In a 400 V contactor that switches a 16 A motor, this insulating body holds the fixed contacts and parts the arcs. Datum: centre of its joint with the lower body, 86 × 78 mm, four 3.5 mm screws at x ±47, y ±32. It holds the coil former down at z 0. A carrier plate, 77.4 × 36 × 4 mm, slides 6 mm and stops with its top at z 20.5, pushed up by 7 N; its posts, 15.2 × 8 mm at x ±10 and ±30, rise to z 56.5. Contact strips run from y 7 to 37 both ways, tops at z 32.5: 12 × 2 mm, but 8 × 1.2 mm at x 30. Their 2.9 mm fixing screws (y 23) and M5 or M4 terminal screws (y 31.5) reach down to z 22.9. Under the strips, tapped collars for the terminal screws stand out 2 mm at M5, 7 mm across, and 1.3 mm at M4, 5.2 mm across. M5 wire saddles are 16 mm wide, with lips down to z 29. A lid, screwed on at x ±45, y 0, lies at z 58; its end walls, at y 18 to 20 both ways, close the arc chambers down to the contacts. Insulation: 6 kV impulse. Yearly: 20,000.

Arcs burn next to this part, so I choose BMC, a glass-filled thermoset that neither melts nor readily forms conducting tracks. It is compression moulded, with draft on its tall walls.

A deck 12 mm thick carries the contacts. The screws' holes end at least 1.8 mm above its underside, so no screw can reach the carrier below. The strips lie in grooves that stop them turning. The posts pass through close openings, 0.4 mm clear a side at the bottom, which keep most of the arc gas out of the magnet.

Five walls, 3 mm thick at 20 mm pitch, form the sides of four chambers up to the lid. Beside the terminals they run on as barriers 14 mm high. Round a barrier's end, the way from saddle to saddle is about 7 mm, over the 5.5 mm that a 6 kV impulse asks for.

Underneath, ribs at x ±20 guide the carrier with 0.3 mm of play, and press on the coil former together with the outer wall. Four ears take the housing screws.

CAD program (FreeCAD, mm):

```python
"""Upper housing. The deck closes each chamber round the carrier's post. The contacts' screws stand outside the chambers.

Heights count from the lower body's underside: the brief's z 0 is 43.5 here.
"""

import math

import FreeCAD as App
import Part
from FreeCAD import Vector

DRAFT = 0.5
PLAY = 0.3
CLEAR = {3: 3.4, 3.5: 3.9, 4: 4.5, 5: 5.5, 6: 6.6}  # clearance holes
PILOT = {2.9: 2.4, 3.5: 2.9}  # cored holes for tapping screws
COLLAR_H = {(3, 1.2): 1.1, (4, 1.2): 1.3, (4, 2): 1.7, (5, 2): 2}  # drawn and tapped collars, by thread and sheet
PITCH, BARRIER = 20, 3
POLES = [(k - 1.5) * PITCH for k in range(4)]  # L1, L2, L3 and the auxiliary contact
AUX = POLES[3]
BODY_X = 43
BODY_Y = 39
WALL = 4
EAR_R = 5
EAR_H = 5
EARS = [(x, y) for x in (-47, 47) for y in (-32, 32)]
SPLIT, CEILING, SEAT, BARRIER_TOP, CHAMBER_TOP = 43.5, 64, 74, 90, 101.5
CHAMBER_Y, POST_PLAY = 20, 0.4
ARC_SCREW_X = 45
STRIP_T, STRIP_W = 1.2, 8  # the auxiliary contact's strips
CARRIER_Y = 18
POST_W = 15.2
POST_L = 8
CONTACT_T = 2
CONTACT_W = 12
FIXING_Y = 23
TERMINAL_Y = 31.5
DECK = SEAT + CONTACT_T
STRIPS = {5: (CONTACT_W, CONTACT_T), 4: (STRIP_W, STRIP_T)}  # width and thickness at M5 and M4 terminals
CLAMPS = {5: (1.2, 0.8, 10, 3.5), 4: (1, 0.6, 8, 2.5)}  # their saddles: thickness, bend radius, length, depth of the lips
TERMINAL_DEPTH = 8.2


def about(middle, half):
    return middle - half, middle + half


def both(half):
    return about(0, half)


def rectangle(xs, ys, z, r):
    """A rectangular wire at height z, with corners of radius r."""
    (x0, x1), (y0, y1) = xs, ys
    corners = [(x0 + r, y0 + r, 180), (x1 - r, y0 + r, 270), (x1 - r, y1 - r, 0), (x0 + r, y1 - r, 90)]
    arcs = [Part.makeCircle(r, Vector(x, y, z), Vector(0, 0, 1), a, a + 90) for x, y, a in corners]
    edges = []
    for arc, following in zip(arcs, arcs[1:] + arcs[:1]):
        edges += [arc, Part.makeLine(arc.Vertexes[1].Point, following.Vertexes[0].Point)]
    return Part.Wire(edges)


def slab(xs, ys, z0, z1, r):
    return Part.Face(rectangle(xs, ys, z0, r)).extrude(Vector(0, 0, z1 - z0))


def block(xs, ys, root, tip, r=1):
    """A moulded block that narrows by the draft from its root to its tip."""
    g = abs(tip - root) * math.tan(math.radians(DRAFT))
    end = rectangle((xs[0] + g, xs[1] - g), (ys[0] + g, ys[1] - g), tip, r - g)
    return Part.makeLoft([rectangle(xs, ys, root, r), end], True, True)


def pocket(xs, ys, floor, mouth, r=1):
    """The steel that forms a moulded pocket, sized at its floor."""
    g = abs(mouth - floor) * math.tan(math.radians(DRAFT))
    return block((xs[0] - g, xs[1] + g), (ys[0] - g, ys[1] + g), mouth, floor, r + g)


def boss(places, d, root, tip):
    """Round moulded bosses or bores that narrow from root to tip."""
    h = abs(tip - root)
    r = d / 2 - h * math.tan(math.radians(DRAFT))
    return [Part.makeCone(d / 2, r, h, Vector(x, y, root), Vector(0, 0, tip - root)) for x, y in places]


def pins(places, d, z0, z1):
    return [Part.makeCylinder(d / 2, z1 - z0, Vector(x, y, z0)) for x, y in places]


def terminal_bay(x, y, d, seat, top, turn):
    """Room for a terminal whose strip lies on seat: for the saddle and its lips, the collar and the screw's tip. Unturned, the wire comes from +y."""
    (w, strip_t), (t, r, length, lip) = STRIPS[d], CLAMPS[d]
    half, ys = w / 2 + r + t + PLAY, (-length / 2 - PLAY, length)
    parts = []
    for s in (-1, 1):
        parts.append(slab(sorted((s * (w / 2 + 0.2), s * half)), ys, strip_t - lip - 0.5, 0, 0.3))
    parts += pins([(0, 0)], d + strip_t + 0.2, -COLLAR_H[d, strip_t] - 0.2, 0)
    parts += boss([(0, 0)], CLEAR[d], 0, -TERMINAL_DEPTH)
    bay = pocket(both(half), ys, 0, top - seat, 0.3).multiFuse(parts)
    return bay.rotated(Vector(0, 0, 0), Vector(0, 0, 1), turn).translated(Vector(x, y, seat))


ARC_SCREWS = [(x, 0) for x in both(ARC_SCREW_X)]

housing = block(both(BODY_X), both(BODY_Y), SPLIT, DECK, r=2)
added = []
for x, y in EARS:
    added.append(block(about(x - math.copysign(3, x), EAR_R + 3), about(y, EAR_R), SPLIT, SPLIT + EAR_H, r=3))
added += boss(ARC_SCREWS, 8.5, SPLIT, CHAMBER_TOP)
for k in range(-2, 3):  # chamber walls, which run on beside the terminals
    added.append(block(about(k * PITCH, BARRIER / 2), both(CHAMBER_Y), DECK, CHAMBER_TOP, r=0.5))
    added.append(block(about(k * PITCH, BARRIER / 2), both(BODY_Y - 0.5), DECK, BARRIER_TOP, r=0.5))
housing = housing.multiFuse(added).removeSplitter()
housing = housing.cut(pocket(both(BODY_X - WALL), both(BODY_Y - WALL), CEILING, SPLIT, r=2))

ribs = []
for x in both(PITCH):  # guide ribs for the carrier
    for s in (-1, 1):
        ys = sorted((s * (CARRIER_Y + PLAY), s * (BODY_Y - 2)))
        ribs.append(block(about(x, BARRIER / 2), ys, CEILING, SPLIT, r=0.8))
housing = housing.multiFuse(ribs).removeSplitter()

removed = []
for x in POLES:
    d = 4 if x == AUX else 5
    w, seat = STRIPS[d][0], DECK - STRIPS[d][1]
    removed.append(pocket(about(x, POST_W / 2 + POST_PLAY), both(POST_L / 2 + POST_PLAY), CEILING, DECK))
    removed.append(Part.makeBox(w + 0.4, 2 * BODY_Y, DECK - seat, Vector(x - w / 2 - 0.2, -BODY_Y, seat)))
    removed += boss([(x, y) for y in both(FIXING_Y)], PILOT[2.9], seat, CEILING + 1.8)
    for y, turn in zip(both(TERMINAL_Y), (180, 0)):
        removed.append(terminal_bay(x, y, d, seat, DECK, turn))
removed += pins(EARS, CLEAR[3.5], SPLIT, SPLIT + EAR_H)
removed += boss(ARC_SCREWS, PILOT[2.9], CHAMBER_TOP, CHAMBER_TOP - 8)

result = housing.cut(removed).removeSplitter()
Part.show(result)
```
